- Bottom of a loader arm's base beam: stands on one levelling foot and is bolted to a tie that links four such arms.
- Datum: the foot's axis, with y along the beam.
- Foot: M24 stud from below at (0, 0), up to about 8 kN.
- Above: two upright 12.7 mm plates, outer faces 88.9 mm apart, from y = -27 to 406, welded on. An end flange closes the beam at y = 406.
- Below: a tie pad, 170 x 88 mm, centred at y = 178, with M10 threads at x = ±66, y = 152 and 204. Screws and 20 mm washers go in from above.
- Stations may sit 2 mm off their pitch along x.
- A stop button's lead passes down at (0, 178) through a grommet made for a 32 mm hole.
- 240 a year; indoors, oily dust.

Three things meet here: a foot, a weld and a bolted tie. A flat plate does all three, so it is laser-cut from 15.88 mm S235. That thickness lets the M24 stud thread straight into it, and the lock nut below takes out the play.

The plate is 104 mm wide under an 88.9 mm beam, which leaves a 7.5 mm ledge each side for the fillet welds. At the tie it widens to 170 mm to reach the screws, then tapers back over 44 mm toward the flange.

The four M10 holes are slots, 12 mm wide with 4 mm between their end centres, lying along x. They take up the pitch error. Even with a screw hard against the inner end, its washer stays at least 8 mm off the beam's wall. The 32 mm hole for the lead is cut in every sole, so all four are the same piece.

The part in FreeCAD (millimetres):

```python
"""Arm sole."""

import FreeCAD as App
import Part
from FreeCAD import Vector

T16 = 15.88
CLEAR = {4: 4.5, 5: 5.5, 6: 6.6, 8: 9, 10: 11, 12: 13.5}  # ISO 273, medium


def grid(centre, across, along):
    return [(centre[0] + i * across / 2, centre[1] + j * along / 2) for i in (-1, 1) for j in (-1, 1)]


HEEL_Y = -27
JOINT_Y = 422  # where arm and column are bolted together
SOLE_HALF = 52
TIE_Y = 178
PAD_L, PAD_W = 170, 88
PAD_BOLTS = grid((0, 0), 132, 52)
PAD_SLOT = 4
SMALL_GROMMET = 32


def through(points, d, t):
    """Tapped holes through a plate of thickness t."""
    return [Part.makeCylinder(d / 2, t, Vector(x, y, 0)) for x, y in points]


def slot(x, y, apart, d, t):
    a, r = apart / 2, d / 2
    wire = Part.Wire([
        Part.LineSegment(Vector(x - a, y - r, 0), Vector(x + a, y - r, 0)).toShape(),
        Part.Arc(Vector(x + a, y - r, 0), Vector(x + a + r, y, 0), Vector(x + a, y + r, 0)).toShape(),
        Part.LineSegment(Vector(x + a, y + r, 0), Vector(x - a, y + r, 0)).toShape(),
        Part.Arc(Vector(x - a, y + r, 0), Vector(x - a - r, y, 0), Vector(x - a, y - r, 0)).toShape(),
    ])
    return Part.Face(wire).extrude(Vector(0, 0, t))


right = [(SOLE_HALF, HEEL_Y), (SOLE_HALF, TIE_Y - PAD_W / 2), (PAD_L / 2, TIE_Y - PAD_W / 2), (PAD_L / 2, TIE_Y + PAD_W / 2), (SOLE_HALF, TIE_Y + PAD_W), (SOLE_HALF, JOINT_Y - T16)]
points = [Vector(x, y, 0) for x, y in right + [(-x, y) for x, y in right[::-1]]]
sole = Part.Face(Part.makePolygon(points + points[:1])).extrude(Vector(0, 0, T16))
corners = [e for e in sole.Edges if e.BoundBox.ZLength > T16 / 2]
sole = sole.makeFillet(5, corners)

cuts = [slot(x, TIE_Y + y, PAD_SLOT, CLEAR[10] + 1, T16) for x, y in PAD_BOLTS]
cuts.append(Part.makeCylinder(SMALL_GROMMET / 2, T16, Vector(0, TIE_Y, 0)))
cuts += through([(0, 0)], 24, T16)
sole = sole.cut(cuts)

result = sole
Part.show(result)
```
